Design the front door of a robot's electronics box, which holds a 5G modem with built-in aerials. The box is 400 mm wide outside, its top is 874 mm above the ground and its front edges lie in one plane. A foam gasket 5 mm thick goes between those edges and the door, to be squeezed by a third. At the bottom the door has to hold up a foam cable strip whose underside is at 337 mm. Six M4 threads sit in the side walls, 7.5 mm behind the front edges, at heights of 390, 600 and 800 mm. It is splashed now and then, the air inside may reach 55 °C when its filter is dirty, and technicians like to see the fuses and lamps. 300 a year.

A metal door would shut the aerials in. Clear polycarbonate lets radio through, shows the lamps, stands the heat and doesn't shatter. At 300 a year I cut it from 2 mm sheet and bend the rim hot over a form, without a mould.

The door is a shallow tray, 404.6 x 541.3 mm, whose rim laps over the box with 0.3 mm of play at the sides and top. Its face stands 3.4 mm ahead of the box's edges, which squeezes the 5 mm gasket by a third. The rim is 19 mm deep overall and covers the box's sides by almost 14 mm, so splashes have to turn a corner, and the side screws find room in it. The bottom rim passes under the foam strip and carries it. The rims stop short of the corners, so that each bends freely.

The top rim needs screws of its own over its 400 mm. Soft closed-cell foam pushes back with about 0.1 N per mm of edge, which would bow this rim by over 5 mm if only its corners were held, and the squeeze is only 1.6 mm: in the middle the gasket would hardly be pressed. So the top rim has two 4.5 mm holes, 100 mm to each side of the middle and 7.5 mm behind the box's edges. With screws in them it bows by little more than 0.1 mm. I ask the box's designer for two M4 clinch nuts below these holes, in the box's top, with closed ends, so that no water runs in by their threads.

CAD program (CadQuery, mm):

```python
"""Box door. Of plastic, so that the modem's aerials work behind it. Its rim laps over the box, and under the cable seal.
z is the height above the ground; y runs forward, and the box's front edges lie at y = 630."""

import math
import cadquery as cq

SIDES = (-1, 1)

BOX_Y = 515
BOX_W = 400
BOX_DEEP = 115
BOX_TOP = 874
FLOOR_Z = 337
DOOR_T = 2
DOOR_GAP = 0.3
DOOR_RIM = 17
DOOR_Y = BOX_Y + BOX_DEEP + 3.4
DOOR_SCREWS = [(BOX_Y + BOX_DEEP - 7.5, z) for z in (390, 600, 800)]


def flange(edge, width, length, t, r):
    """A flange with its bend, for a sheet that lies on z = 0. The bend runs along x, from the sheet's edge at y = edge."""
    c = math.sqrt(0.5)
    return (
        cq.Workplane("YZ", origin=(0, edge, 0))
        .moveTo(0, 0)
        .threePointArc(((r + t) * c, (r + t) * (1 - c)), (r + t, r + t))
        .lineTo(r + t, r + t + length)
        .lineTo(r, r + t + length)
        .lineTo(r, r + t)
        .threePointArc((r * c, r + t - r * c), (0, t))
        .close()
        .extrude(width / 2, both=True)
    )


DOOR_TOP = BOX_TOP + DOOR_GAP + DOOR_T
TOP_SCREWS = [(s * 100, BOX_Y + BOX_DEEP - 7.5) for s in SIDES]  # they keep the gasket from bowing the top rim
DOOR_FACE = (0, DOOR_Y + DOOR_T, (DOOR_TOP + FLOOR_Z - DOOR_T) / 2)

t = DOOR_T
wide, tall = BOX_W + 2 * (DOOR_GAP - t), DOOR_TOP - FLOOR_Z - 3 * t

# the door lying on its face, then stood up
door = cq.Workplane("XY").box(wide, tall, t, centered=(True, True, False))
for turn, length, reach in ((0, wide, tall), (90, tall, wide), (180, wide, tall), (270, tall, wide)):
    rim = flange(reach / 2, length - 4, DOOR_RIM - t, t, t)
    door = door.union(rim.rotate((0, 0, 0), (0, 0, 1), turn))
door = door.rotate((0, 0, 0), (1, 0, 0), 90).translate(DOOR_FACE)

# screw holes, through both side rims and the top rim
side_holes = cq.Workplane("YZ").pushPoints(DOOR_SCREWS).circle(4.5 / 2).extrude(BOX_W, both=True)
top_holes = cq.Workplane("XY", origin=(0, 0, DOOR_TOP)).pushPoints(TOP_SCREWS).circle(4.5 / 2).extrude(-t)
door = door.cut(side_holes).cut(top_holes)

result = door
```
